A drone's two-bladed propeller holds each blade on an M8 pivot bolt between a hub plate below and this part above, so that neither bolt bends as a cantilever. The bolts stand 55 mm to each side of the rotor's axis; each passes through a 16 mm steel bush, whose upper end this part rests on, and takes a 16 mm washer and a lock nut on top. At 1,850 rpm each blade pulls outward with about 6.1 kN, midway between plate and strap, and the load comes and goes with every flight; 8,000 a year, light, in spray and rain.

Each blade's 6.1 kN lies midway between the two supports, so the strap takes half, about 3.05 kN, at each end. The two pulls oppose each other, and the strap is simply a tie.

It is a flat bar, 138 x 28 x 5 mm, with full round ends and two 8.3 mm holes 110 mm apart. Beside a hole the section is (28 - 8.3) x 5 = 98 mm², which bears 31 MPa. The bolt presses on the hole with 3,050 / (8 x 5) = 76 MPa. Both are low for 7075-T6, as they should be under a load that returns with every flight.

The 28 mm width also gives bush and washer a full seat all round. The strap is cut by water jet from sheet and its two holes are drilled, since a laser's heat leaves fine cracks in the edges of 7075, which tumbling does not remove. It is then tumbled to take the sharp edges off, where cracks would start, and anodised against the spray.

CAD program (CadQuery, mm):

```python
"""Hub strap."""

import cadquery as cq

SIDES = (1, -1)
PIVOT = 55
HUB_T = (6, 5)

HUB_STRAP_HOLES = [(i * PIVOT, 0) for i in SIDES]

result = (
    cq.Workplane("XY")
    .slot2D(2 * (PIVOT + 14), 2 * 14)
    .extrude(HUB_T[1])
    .pushPoints(HUB_STRAP_HOLES)
    .circle(8.3 / 2)
    .cutThruAll()
)
```
